A robot's elbow housing is open on top, so that the motor which rolls the forearm can be fitted and its belt tightened. A cover is needed for that opening.

Measured from the elbow axis, x towards the forearm, y up, z across from the middle:

- Joint face at y = 79, running back from a step at x = 92. Gasket 1.2 mm when squeezed.
- M3 threads at x = −8, z = ±35 and at x = 77, z = ±27.
- The housing's rounded outside continues over the cover: top at y = 80 at x = −52, 94 at −36, 103 at 10, 102 at 35, 96 at 78. Half width 45 to 47.
- The motor's bracket stands at x = 50 to 55. It is 57 mm wide, with corners rounded to 4 mm, and reaches y = 90.2 when the belt is tightest.
- The motor lies behind the bracket, back to x = −36. Its round rear end is 36 mm across, with a 2 mm bevel, and reaches y = 87.7 when the belt is tightest.
- The upper arm's cheeks pass at z = ±51.
- The joint is washed down: IP65. 300 a year.

The bracket's upper corners and the motor's rear edge decide the wall. The outside is fixed and falls away towards the sides and the rear, so a 4 mm shell leaves only about 2.7 mm over those corners and 2.5 mm over that edge with the belt at its tightest. A thicker wall would soon touch.

Such a domed shell is sand cast in A356, with 1.3° of draft, and then faced on its one flat joint. It begins 0.6 mm behind the step, so only the gasket and its steel rings set its height.

Four screws hold it. Their heads stand in 6 mm recesses that run out to the sides, over 3.5 mm of metal. The dome is kept about 3 mm thick round each recess, so the inside stays closed there.

A 16 mm pad on top, at x = 38 and y = 106, has an M4 thread. The thread goes through to the inside, so it must be plugged to keep water out.

The model, in build123d:

```python
"""Elbow cover."""

import functools
import math
from bisect import bisect
from collections import namedtuple
from itertools import accumulate
from build123d import *

SHOULDER_HEIGHT, SHOULDER_AHEAD = 396, 35
UPPER_ARM = 310
FOREARM = 365
Skin = namedtuple("Skin", "rows wall start end", defaults=(0, 0))  # start, end: length over which that end is rounded off
TURRET_SKIN = Skin(((228, -105, 105, 105, 2), (243, -104, 104, 105, 2), (262, -96, 96, 102, 2.1), (288, -91, 91, 106, 2.3), (316, -93, 86, 118, 2.8),
                    (348, -112, 79, 126, 3.4), (484, -125, 60, 128, 4)), 6, end=88)
ARM_SKIN = Skin(((-86, -86, 88, 54, 6), (30, -82, 93, 54, 6), (58, -67, 95, 54, 6), (86, -46, 94, 54, 5.5), (116, -32, 92, 55, 5), (133, -29, 91, 58.5, 5),
                 (156, -28, 90, 72, 5), (184, -30, 89, 86, 5), (220, -39, 86, 95, 5), (258, -55, 80, 99, 5.5), (290, -68, 74, 99, 6), (380, -70, 70, 99, 6)), 6, 86, 70)
ELBOW_SKIN = Skin(((-71, 0, 32, 14, 2.5), (-69, -14, 47, 30, 3), (-63, -29, 64, 41, 3.5), (-52, -45, 80, 45, 3.8), (-36, -58, 94, 46, 3.8), (-15, -66, 101, 46, 3.8),
                   (10, -67, 103, 46, 3.8), (35, -58, 102, 46, 3.9), (58, -38, 100, 47, 3.8), (78, -21, 96, 47, 3.1), (98, -13, 89, 46, 2.2), (117, -10, 80, 45, 2)), 5)
FOREARM_SKIN = Skin(((114, -45, 45, 45, 2, 1, 2), (132, -49, 49, 49, 2, 1, 2), (150, -53, 53, 53, 2, 1, 2), (185, -53, 53, 62, 3.6, 1.08, 3),
                     (222, -53, 53, 67, 4.4, 1.17, 3.2), (265, -51, 51, 67, 4.5, 1.17, 3.1), (305, -46, 46, 67, 4.6, 1.17, 3.3),
                     (340, -43, 43, 67, 4.8, 1.17, 4.8), (412, -42.5, 42.5, 67, 5, 1.17, 5)), 5, end=47)
FOREARM_LEFT_SKIN = FOREARM_SKIN._replace(rows=tuple((x, y0, y1, half * left, n) for x, y0, y1, half, _, left, n in FOREARM_SKIN.rows))
DRAFT = 1.3  # degrees, on all cast faces
SLOPE = math.tan(math.radians(DRAFT))
LEAD = 0.5  # lead-in chamfer of pilots and seats, and the chamfer on the rims of round faces
CLEARANCE = {3: 3.4, 4: 4.5, 5: 5.5}
COUNTERBORE = {3: 6, 4: 8, 5: 9.5}
PITCH = {3: 0.5, 4: 0.7, 5: 0.8, 6: 1, 8: 1.25}
GASKET_GAP = 1.2
COVER_WALL, COVER_SEAM, COVER_PLAY = 4, 0.6, 0.75
CORD_LEAD = (1.3, 30)
Gear = namedtuple("Gear", "size ratio od pcd m out_d out_pcd out_n proud flange cover shaft bore rim hole wall")
GEAR2 = Gear(32, 100, 142, 132, 5, 110, 100, 16, 18, 22, 0, 0, 0, 5, 78, 10)
GEAR3 = Gear(25, 80, 110, 102, 4, 85, 77, 16, 15, 19, 0, 0, 0, 4, 58, 7)
GEAR5 = Gear(20, 50, 70, 64, 3, 45, 34, 12, 19, 10.7, 4, 8, 0, 3, 26, 4)
CUP_FLOOR = 9
Support = namedtuple("Support", "bore od width land seal tube side seat flange_d flange_t pcd m count tight")
SUPPORT2 = Support(120, 150, 16, 125, 8, 110, 57, 70, 143, 4, 134, 4, 6, 0.05)
SUPPORT3 = Support(90, 115, 13, 95, 8, 84, 49, 60, 109, 3, 102, 3, 6, 0.04)
SUPPORT5 = Support(40, 52, 7, 45, 4, 34, 38, 47, 60, 2.5, 53, 3, 4, 0.03)
CAP_THICK = 3
RING_TOP = 241
ELBOW_PAD = (38, 106, 16)  # x, top and diameter of the tapped pad on the elbow cover
Lid = namedtuple("Lid", "skin level step way m screws notches on_top", defaults=(False,))
TURRET_LID = Lid(TURRET_SKIN, 75, RING_TOP + 0.5, 1, 4, ((476, -30), (398, -115), (316, -73), (250, -60), (250, 60), (372, 56)), (0, -90, -120, -90, 90, 70))
ARM_LID = Lid(ARM_SKIN, 79, 194, 1, 3, ((370, -9), (319, -60), (269, -48), (221, -25), (221, 72), (272, 66), (335, 56)), (-10, -80, -112, -90, 90, 80, 62))
ELBOW_LID = Lid(ELBOW_SKIN, 79, 92, -1, 3, ((-8, 35), (-8, -35), (77, 27), (77, -27)), (90, -90, 75, -75), on_top=True)
FOREARM_LID = Lid(FOREARM_SKIN, 50, 188, 1, 3, ((222, 42.5), (222, -42.5), (322, 35), (322, -35), (405.5, 0)), (90, -90, 85, -85, 0))
FOREARM_LEFT_LID = FOREARM_LID._replace(skin=FOREARM_LEFT_SKIN)
COVER_FLOOR, RECESS_WALL = 3.5, 3  # under and round the heads of their screws


def along_y(y):
    return Plane((0, y, 0), x_dir=(1, 0, 0), z_dir=(0, 1, 0))


def along_z(z, x=0, y=0):
    return Plane((x, y, z), x_dir=(1, 0, 0), z_dir=(0, 0, 1))


def flipped(plane):
    return Plane(plane.origin, x_dir=plane.x_dir, z_dir=-plane.z_dir)


def joint_face(lid, side=1):
    if lid.on_top:
        return along_y(lid.level)
    return along_z(lid.level) if side > 0 else flipped(along_z(-lid.level))


J2_AXIS, J3_AXIS, J5_AXIS = along_z(0, SHOULDER_HEIGHT, -SHOULDER_AHEAD), along_z(0, UPPER_ARM), along_z(0, FOREARM)  # each in its fork
Facing = namedtuple("Facing", "name at d spigot rim", defaults=(None, None))  # a round face; spigot: (diameter, height) left standing on it; rim: diameter of its chamfered edge
Flat = namedtuple("Flat", "name at size")  # a face milled right across
JointFace = namedtuple("JointFace", "name at lid")  # a cover's face, up to its step
Bore = namedtuple("Bore", "name at d depth fit through", defaults=(False, False))  # fit: H7, with a lead-in
BackFace = namedtuple("BackFace", "name at d depth hole")  # a seat behind a wall of that depth, cut through its centre hole
BackChamfer = namedtuple("BackChamfer", "name at d depth")  # an O-ring's lead-in at the far end of a hole through a wall of that depth
Pocket = namedtuple("Pocket", "name at size radius depth through", defaults=(False,))
Notches = namedtuple("Notches", "name at points angles d depth")  # recesses for screw heads and key slots, running out at those angles
Holes = namedtuple("Holes", "name at points d depth kind through", defaults=("drill", True))  # kind: drill, tap, ream or sink
BACK_FACE_WIDTH, NOTCH_RUN = 4, 16


def rod(at, d, z0, z1):
    return Solid.make_cylinder(d / 2, abs(z1 - z0), at.offset(min(z0, z1)))


def boss(at, d, z0, z1):
    """A drafted round boss, d across at its free end z1."""
    root = d / 2 + SLOPE * abs(z1 - z0)
    return Solid.make_cone(root, d / 2, abs(z1 - z0), at.offset(z0) if z1 > z0 else flipped(at.offset(z0)))


def prism(points, z0, z1, at=Plane.XY):
    return Solid.extrude(at * Face(Wire.make_polygon([(x, y, z0) for x, y in points])), at.z_dir * (z1 - z0))


def slab(at, size, radius, z0, z1):
    face = Face.make_rect(*size)
    return Solid.extrude(at.offset(z0) * face.fillet_2d(radius, face.vertices()), at.z_dir * (z1 - z0))


def tongue(at, point, angle, d, z0, z1, taper=0):
    """Round at the point and running out at that angle."""
    with BuildPart(mode=Mode.PRIVATE) as solid:
        with BuildSketch(Plane(at.location * Pos(*point, z0) * Rot(0, 0, angle) * Pos(NOTCH_RUN / 2, 0))):
            SlotCenterToCenter(NOTCH_RUN, d)
        extrude(amount=z1 - z0, taper=taper)
    return solid.solid()


def spun(points, at=Plane.XY):
    """A profile of (radius, z) revolved about the plane's Z axis."""
    return at * Solid.revolve(Face(Wire.make_polygon([(r, 0, z) for r, z in points])), 360, Axis.Z)


def over_joint(lid, at, lift=0.0, inset=0.0, lean=0.0):
    """All that lies over a cover's joint face and past its step; lean drafts the end."""
    x, far, high = lid.step + lid.way * inset, lid.step + lid.way * 400, 80
    upright = Plane(at.origin, x_dir=at.x_dir, z_dir=-at.y_dir)
    return prism([(x, lift), (far, lift), (far, high), (x + lid.way * lean * (high - lift), high)], -200, 200, upright)


def drilled_depth(holes):
    """How deep the full diameter of the drill goes under a blind tapped or reamed hole."""
    return holes.depth + (3 * PITCH[holes.d] if holes.kind == "tap" else 1.5)


def drill_size(holes):
    return {"tap": holes.d - PITCH.get(holes.d, 0), "ream": round(holes.d - 0.2, 1), "drill": holes.d}[holes.kind]


def rim_chamfer(f):
    return [spun([(f.rim / 2 - LEAD - 0.2, 0.2), (f.rim / 2 + LEAD, 0.2), (f.rim / 2 + LEAD, -2 * LEAD)], f.at)] if f.rim else []


def cutters(f):
    """The solids that a feature takes away."""
    match f:
        case Facing(spigot=(d, high)):
            return [spun([(d / 2, 0), (f.d / 2, 0), (f.d / 2, high + 4), (0, high + 4), (0, high), (d / 2 - LEAD, high), (d / 2, high - LEAD)], f.at), *rim_chamfer(f)]
        case Facing():
            return [rod(f.at, f.d, 0, 4), *rim_chamfer(f)]
        case Flat():
            return [slab(f.at, f.size, 1, 0, 8)]
        case JointFace():
            return [over_joint(f.lid, f.at)]
        case Bore():
            r, floor = f.d / 2, -f.depth - 3 * f.through
            mouth = [(r, -LEAD), (r + LEAD + 0.2, 0.2)] if f.fit else [(r, 0.2)]
            return [spun([(0, floor), (r, floor), *mouth, (0, 0.2)], f.at)]
        case BackFace():
            return [rod(f.at, f.d, -f.depth, -f.depth - BACK_FACE_WIDTH)]
        case BackChamfer():
            (long, angle), r = CORD_LEAD, f.d / 2
            rise = math.tan(math.radians(angle))
            return [spun([(0, long + 1), (r - rise, long + 1), (r + (long + 0.2) * rise, -0.2), (0, -0.2)], f.at.offset(-f.depth))]
        case Pocket():
            return [slab(f.at, f.size, f.radius, -f.depth - f.through, 0.2)]
        case Notches():
            return [tongue(f.at, point, angle, f.d, -f.depth, 0.2) for point, angle in zip(f.points, f.angles)]
    r, floor = f.d / 2, -f.depth - f.through
    shape = [(0, floor), (r, floor), (r, 0.2), (0, 0.2)]
    if f.kind in ("tap", "ream") and not f.through:
        core, end = drill_size(f) / 2, -drilled_depth(f)
        shape[:1] = [(0, end - core * math.tan(math.radians(20))), (core, end), (core, floor)]
    return [spun(shape, Plane(f.at.location * Pos(x, y))) for x, y in f.points]


def machine(features):
    """Cuts the features, one after the other, from the piece that is being built."""
    for feature in features:
        add(cutters(feature), mode=Mode.SUBTRACT, clean=False)


def outline(slope, x, y0, y1, half_width, right_n, left=1, left_n=None):
    """The outline across X at x. n: 2 an ellipse, 6 nearly square. Both halves lean in from the parting at z = 0 by slope, the draft."""
    y, half, edges = (y0 + y1) / 2, (y1 - y0) / 2, []
    lean = min(slope * half_width, 0.6 * half)
    turns = [k * math.pi / 400 for k in range(401)]
    for high, n in ((half_width, right_n), (-half_width * left, left_n or right_n)):
        rise = [abs(math.sin(t)) ** (2 / n) if 0 < k < 400 else 0 for k, t in enumerate(turns)]
        fine = [Vector(x, y + (half - lean * r) * math.copysign(abs(math.cos(t)) ** (2 / n), math.cos(t)), high * r) for t, r in zip(turns, rise)]
        run = [0, *accumulate((b - a).length for a, b in zip(fine, fine[1:]))]
        spots = [(bisect(run, s := run[-1] * k / 16) - 1, s) for k in range(1, 16)]
        points = [fine[0], *(fine[i] + (fine[i + 1] - fine[i]) * ((s - run[i]) / (run[i + 1] - run[i])) for i, s in spots), fine[-1]]
        ways = [Vector(0, -lean, way * high).normalized() * (run[-1] / 16) for way in (1, -1)]
        edges.append(Edge.make_spline(points, ways, parameters=list(range(17)), scale=False))
    return Wire(edges)


def rounded(row, depth):
    """Rows that close an end over depth, as a barrel about Z."""
    x, y0, y1, half_width, *shape = row
    y, out = (y0 + y1) / 2, []
    for f in (0.12, 0.2, 0.3, 0.4, 0.5, 0.6, 0.7, 0.8, 0.87, 0.93, 0.97, 0.99, 1):
        out.append((x + depth * (1 - math.sqrt(1 - f * f)), y + (y0 - y) * f, y + (y1 - y) * f, half_width * (1 - (1 - f) ** 4 * 1.3), *shape))
    return out


def even(rows):
    """Rows at even steps, on curves that pass through the given ones and never overshoot them."""
    steps = [math.hypot(b[0] - a[0], max(abs(v - u) for u, v in zip(a[1:4], b[1:4]))) for a, b in zip(rows, rows[1:])]
    rates = [[(v - u) / h for u, v in zip(a, b)] for a, b, h in zip(rows, rows[1:], steps)]
    slopes = [rates[0], *([2 * p * q / (p + q) if p * q > 0 else 0 for p, q in zip(a, b)] for a, b in zip(rates, rates[1:])), rates[-1]]
    out, count = [], min(max(round(sum(steps) / 15), 20), 40)
    for i in range(count):
        s, k = i * sum(steps) / (count - 1), 0
        while k < len(steps) - 1 and s > steps[k]:
            s, k = s - steps[k], k + 1
        t, h = s / steps[k], steps[k]
        out.append([(1 + 2 * t) * (1 - t) ** 2 * a + t * (1 - t) ** 2 * h * p + t * t * (3 - 2 * t) * b + t * t * (t - 1) * h * q
                    for a, b, p, q in zip(rows[k], rows[k + 1], slopes[k], slopes[k + 1])])
    return out


def neighbours(rows):
    return [(rows[max(k - 1, 0)], rows[min(k + 1, len(rows) - 1)]) for k in range(len(rows))]


@functools.cache
def lofted(skin, wall=0):
    """A smooth solid along X through a skin's rows; with wall, the room inside it."""
    rows = [(r[0], *(r[i] + way * wall * min(math.hypot(1, (b[i] - a[i]) / (b[0] - a[0])), 1.6) for i, way in ((1, 1), (2, -1), (3, -1))), *r[4:])
            for r, (a, b) in zip(skin.rows, neighbours(skin.rows))]
    for way, depth in ((1, skin.start), (-1, skin.end)):
        if depth:
            first, *rest = rows[::way]
            rows = (rounded((first[0] + way * wall, *first[1:]), way * (depth - wall)) + rest)[::way]
    rows = even(rows)
    steep = [min(math.hypot(1, max(abs(b[1] - a[1]), abs(b[2] - a[2])) / (b[0] - a[0])), 4) for a, b in neighbours(rows)]
    return Solid.make_loft([outline(SLOPE * s, *r) for r, s in zip(rows, steep)])


def hollow(outside, *rooms):
    add(outside, clean=False)
    for room in rooms:
        add(room, mode=Mode.SUBTRACT, clean=False)


def cover_outside(lid, stock=0):
    """stock: as cast, under the joint face."""
    with BuildPart(mode=Mode.PRIVATE) as dome:
        add(lofted(lid.skin))
        add(over_joint(lid, joint_face(lid), GASKET_GAP - stock, COVER_SEAM - SLOPE * stock, SLOPE), mode=Mode.INTERSECT, clean=False)
        if lid is ELBOW_LID:
            x, top, d = ELBOW_PAD
            add(boss(Plane(along_y(0).location * Pos(x, 0)), d, top - 6, top), clean=False)
    return dome.part


def cover_room(lid, stock=0):
    at = joint_face(lid)
    with BuildPart(mode=Mode.PRIVATE) as room:
        add(lofted(lid.skin, COVER_WALL))
        add(over_joint(lid, at, GASKET_GAP - stock - 1, COVER_SEAM + COVER_WALL - SLOPE * stock, SLOPE), mode=Mode.INTERSECT, clean=False)
        wide = COUNTERBORE[lid.m] + 2 * RECESS_WALL
        add([tongue(at, point, angle, wide, -5, 60, -DRAFT) for point, angle in zip(lid.screws, lid.notches)], mode=Mode.SUBTRACT, clean=False)
    return room.part


@functools.cache
def cover_shell(lid):
    with BuildPart(mode=Mode.PRIVATE) as shell:
        hollow(cover_outside(lid), cover_room(lid))
    return shell.part


OVER_REDUCER = {(TURRET_LID, -1): (J2_AXIS, GEAR2, SUPPORT2.seat + GEAR2.flange + CAP_THICK + GEAR2.m),
                (ARM_LID, -1): (J3_AXIS, GEAR3, SUPPORT3.seat + GEAR3.flange + CAP_THICK), (FOREARM_LEFT_LID, -1): (J5_AXIS, GEAR5, SUPPORT5.seat + CUP_FLOOR + GEAR5.m)}


def cover_features(lid, side=1):
    points, seat = [(x, side * y) for x, y in lid.screws], joint_face(lid, side).offset(GASKET_GAP + COVER_FLOOR)
    high = max(row[2 if lid.on_top else 3] for row in lid.skin.rows) - lid.level - COVER_FLOOR
    features = [Notches("screw recesses", seat.offset(high), points, [side * a for a in lid.notches], COUNTERBORE[lid.m], high),
                Holes("screw holes", seat, points, CLEARANCE[lid.m], COVER_FLOOR)]
    if lid is ELBOW_LID:
        features.append(Holes("pad", along_y(ELBOW_PAD[1]), [(ELBOW_PAD[0], 0)], 4, 9, "tap"))
    if (lid, side) in OVER_REDUCER:
        (axis, gear, top), rim = OVER_REDUCER[lid, side], lid.level + GASKET_GAP
        mouth = (flipped(axis) if side > 0 else axis).offset(-rim)
        features.append(Bore("room for the reducer", mouth, gear.od + 2 * COVER_PLAY, top + COVER_PLAY - rim))
    return features


@functools.cache
def cover(lid, side=1):
    with BuildPart() as shell:
        add(cover_shell(lid))
        if side < 0:
            mirror(about=Plane.XY, mode=Mode.REPLACE)
        machine(cover_features(lid, side))
    return shell.part


result = cover(ELBOW_LID)
```
